Needed: the cover for a rear corner of a vending kiosk, which also carries one door's hinges and catches the other door's lock. 240 a year, two to a kiosk.

- Datum: x from the kiosk's middle, z from the side panel's lower edge, 80 above the floor. The roof begins at z 1,735. Door faces lie 500 behind the middle.
- Frame flanges lie 498.5 behind the middle, with level slots 8.2 × 4.2 at x 376 and 394, z 16.5, 867.5 and 1,718.5. The frames scatter by 2 mm each way. All rivets, the hinges' too, are 4 mm.
- Deck corner radius 88.5; the side panel ends 404.5 behind the middle.
- Doors end at x 362. Lower door: hinge holes at x 381.5, z 142, 178, 692 and 728.
- Upper door: its lock cam turns at z 1,300, reaches x 373, and lies 16.2 behind the door's face.
- Stop button, 22 mm, at x 388, z 1,020. Earth, a press-in stud M5, at x 388, z 760.
- The other corner has the same interfaces, given half a turn about the front-to-back axis at z 867.5.

Since the two corners are half a turn apart, one part can serve both. It is 1.5 mm DC01, laser cut and rolled to an inner radius of 88.5 mm so that it lies on the deck's corner. Its rear leg ends at x 365, 3 mm from the door.

The upper door's cam needs something to pull against. Over 360 mm of height the edge is bent inward to 15.4 mm behind the door's face, so the cam passes 0.8 mm behind it. Relief cuts free the flange at both ends.

Frame scatter is taken up by the rivet holes. At mid height they are round and fix the pillar's height. At top and bottom they are upright slots that cross the frame's level ones, which gives 2 mm each way. The remaining holes take the hinges, the stop button (22.5 mm) and an earth stud.

A pillar of the full 1,735 mm would touch the roof, and where the upper frame is 2 mm low the two would overlap by 2 mm. So both ends are cut back by 3 mm, to z 3 and z 1,732, since either end can be the upper one. The pillar is 1,729 mm long, and its gap under the roof is 3 mm, or 1 to 5 mm with the scatter. At the foot it ends 3 mm above the side panel's lower edge.

The part in build123d (millimetres):

```python
"""Pillar."""

import math
from functools import cache
from itertools import pairwise
from build123d import *

WIDTH = 1000  # the depth is the same
CORNER_R = 90
SKIN_LOW = 80
ROOF_LOW = 1815
HEIGHT = 1885
SHEET, BEND_R, PLATE = 1.5, 1.5, 6
HALF = WIDTH / 2
TANGENT = HALF - CORNER_R  # where the round corners begin
SEAM = TANGENT - 5  # where skins and panes meet
TUBE = 40
BASE_LOW = 100
BASE_TOP = BASE_LOW + TUBE
PAN_TOP = BASE_TOP + SHEET
TOP_HIGH = HEIGHT - SHEET
TOP_LOW = TOP_HIGH - TUBE
RIVET_HOLE = 4.2
RIVET_SLOT = 8.2
LEDGE_RIVET = 45
PILLAR_EARTH = (388, 840)
PILLAR_EDGE = 365
PILLAR_RIVETS = (376, 394)
KEEPER = 15.4
MID_Z = (SKIN_LOW + ROOF_LOW) / 2  # pillars and doors are turned over about this height
DOOR_GAP = 3
ROOF_GAP = 3  # for the frames' scatter; both ends have it, since either can be the upper one
HINGE_X = PILLAR_EDGE - DOOR_GAP / 2
HINGE_Z = (240, 790)
HINGE_HOLE = 18
HINGE_PITCH = 36
LOCK_Z = 515
KEEPER_HALF = 180
STOP_AT = (388, 1100)  # a stop button on the outside of each pillar
Z = Vector(0, 0, 1)
CUT = Mode.SUBTRACT
SIDES = (-1, 1)
FRONT = Plane.XZ  # sketches on it read x, z


def bent(path, plane=Plane.XY, r=BEND_R, t=SHEET):
    """Section of a sheet with one face along path and its metal on the left; r is the inner radius of all bends, or of each."""
    points = [Vector(*p) for p in path]
    ways = [(b - a).normalized() for a, b in pairwise(points)]
    left = [Z.cross(way) for way in ways]
    radii = r if isinstance(r, tuple) else (r,) * (len(points) - 2)
    with BuildSketch(plane) as section:
        with BuildLine():
            for side in (0, t):
                at = points[0] + left[0] * side
                for k, corner in enumerate(points[1:-1]):
                    radius = radii[k] + t * (ways[k].cross(ways[k + 1]).Z > 0)
                    back = radius * math.tan(math.radians(ways[k].get_angle(ways[k + 1])) / 2)
                    start, end = corner - ways[k] * back + left[k] * side, corner + ways[k + 1] * back + left[k + 1] * side
                    Line(at, start)
                    TangentArc(start, end, tangent=ways[k])
                    at = end
                Line(at, points[-1] + left[-1] * side)
            for k in (0, -1):
                Line(points[k], points[k] + left[k] * t)
        make_face()
    return section.sketch


def circles(d, points, plane=Plane.XY):
    with BuildSketch(plane) as sketch:
        with Locations(*points):
            Circle(d / 2)
    return sketch.sketch


def rivet_slots(points, plane, turn=0):
    """Slots that cross those of the other sheet take up the frames' scatter of 2 each way."""
    with BuildSketch(plane) as sketch:
        with Locations(*points):
            SlotOverall(RIVET_SLOT, RIVET_HOLE, rotation=turn)
    return sketch.sketch


def oblong(x0, x1, y0, y1, plane=Plane.XY, r=0):
    with BuildSketch(plane) as sketch:
        with Locations(((x0 + x1) / 2, (y0 + y1) / 2)):
            RectangleRounded(x1 - x0, y1 - y0, r) if r else Rectangle(x1 - x0, y1 - y0)
    return sketch.sketch


def level(z):
    return Plane.XY.offset(z)


def front(y):
    return FRONT.offset(-y)


def pierce(sketch, reach=2 * PLATE):
    """Cuts a sketch through whatever lies within reach of its plane."""
    extrude(sketch, amount=reach, both=True, mode=CUT)


ROLL_R = CORNER_R - SHEET
hinge_holes = lambda x, hinges: [(x, z + s * HINGE_PITCH / 2) for z in hinges for s in SIDES]
PILLAR_RIVET_Z = (PAN_TOP - LEDGE_RIVET, MID_Z, TOP_LOW - LEDGE_RIVET)


@cache
def make_pillar():
    """The right one: hinges below, the keeper of a lock above. Turned over it is the left one. Here z is measured from the floor, 80 below the side panel's lower edge."""
    keeper_z = 2 * MID_Z - LOCK_Z
    with BuildPart() as pillar:
        extrude(bent([(HALF, SEAM), (HALF, HALF), (PILLAR_EDGE, HALF)], level(SKIN_LOW + ROOF_GAP), ROLL_R), amount=ROOF_LOW - SKIN_LOW - 2 * ROOF_GAP, dir=Z)
        pierce(oblong(PILLAR_EDGE - 5, PILLAR_EDGE + 5, keeper_z - KEEPER_HALF - 2, keeper_z + KEEPER_HALF + 2, front(HALF)))
        extrude(bent([(PILLAR_EDGE + 10, HALF), (PILLAR_EDGE, HALF), (PILLAR_EDGE, HALF - KEEPER)], level(keeper_z)), amount=KEEPER_HALF, both=True)
        pierce(circles(RIVET_HOLE, [(x, MID_Z) for x in PILLAR_RIVETS] + hinge_holes(HINGE_X + HINGE_HOLE, HINGE_Z), front(HALF)))
        pierce(rivet_slots([(x, z) for x in PILLAR_RIVETS for z in PILLAR_RIVET_Z[::2]], front(HALF), 90))
        pierce(circles(22.5, [STOP_AT], front(HALF)))
        pierce(circles(5, [PILLAR_EARTH], front(HALF)))
    return pillar.part


result = make_pillar()
```
